A hand screw clamps a square post in a moulded plastic socket. Its bare tip would dent the post, so we want a piece between them that spreads the force and stays in the socket when both post and screw are taken out.

Measure from the screw's axis, up and down the post. The screw is M8 and presses with 1.25 kN. The post is 20 mm wide with a 1.5 mm wall. The socket's opening is 20.6 mm wide. Behind it, in the wall, is a slot 2.2 mm deep; the clamped post's face stands 0.4 mm inside it. The slot is 22.2 mm wide above, narrowing to 16.4 mm from 8 to 10 mm below the axis, and 18 mm wide below that. The slot is open at both ends, and the shorter sockets end 33.5 mm above and below the axis. Friction drags the piece along the post with about 95 N, either way. It is wet. 80,000 a year.

It has to be flat, hard and springy, so I blank it from 1.5 mm strip of 301 spring stainless, in a die with two steps: the first pierces the gaps between stem, prongs and plate, the second cuts the outline. To do it in one stroke, the die would need a finger 2 mm wide and some 20 mm long in each gap, and these would break. Tumbling takes off the edges that would score the post.

The plate is 21.8 mm wide and 34 mm tall, so it covers the post's whole face. It is wider than the socket's opening by 0.6 mm a side, and can't fall inward. In the 2.2 mm slot it has 0.7 mm of travel: from the clamped post 0.3 mm back, to let go, and 0.4 mm forward, to grip a post that is a little small.

Below the plate an 8 mm stem runs down to a crosspiece, from which two prongs, 2 mm wide and 19.5 mm long, point back up. Their barbs measure 17.6 mm across. Each bends 0.6 mm to pass the 16.4 mm neck, a strain of 1.5 x 2 x 0.6 / 19.5² = 0.47 percent, and springs out below it. The plate's shoulders then stop it going down and the barbs stop it coming up, with 0.2 mm of play.

The part in CadQuery (millimetres):

```python
"""Shoe. Origin on the post's axis; the screw comes from -x"""

import cadquery as cq

SQUARE = 20
SOCKET_LAND = 16
SHOE_T, SHOE_W, SHOE_TOP, SHOE_R = 1.5, 21.8, 26, 0.8  # clamping shoe between each post and its screw
SHOE_PLAY = 0.2
WAIST_L = 2
TAIL_W, TAIL_END, PRONG_W, PRONG_L, BARB, BARB_L = 16, -33, 2, 19.5, 0.8, 6  # its tail snaps through the slot's waist
SHOE_FOOT = -SOCKET_LAND / 2


def shoe_outline():
    """A plate over the post's whole face, on a tail with two barbed prongs; origin on the screw's axis."""
    tip, edge = SHOE_FOOT - WAIST_L - SHOE_PLAY, TAIL_W / 2
    stem, root = edge - 2 * PRONG_W, tip - PRONG_L
    half = [(SHOE_W / 2, SHOE_TOP), (SHOE_W / 2, SHOE_FOOT), (stem, SHOE_FOOT), (stem, root), (edge - PRONG_W, root), (edge - PRONG_W, tip),
            (edge + BARB, tip), (edge, tip - BARB_L), (edge, TAIL_END)]
    return (
        cq.Sketch()
        .polygon([*half[::-1], *[(-y, z) for y, z in half], half[-1]])
        .vertices()
        .filter(lambda corner: abs(abs(corner.Center().x) - edge - BARB) > 0.01)  # the barbs stay sharp
        .fillet(SHOE_R)
        .reset()
    )


shoe = cq.Workplane("YZ").workplane(offset=-SQUARE / 2).placeSketch(shoe_outline()).extrude(-SHOE_T)

result = shoe
```
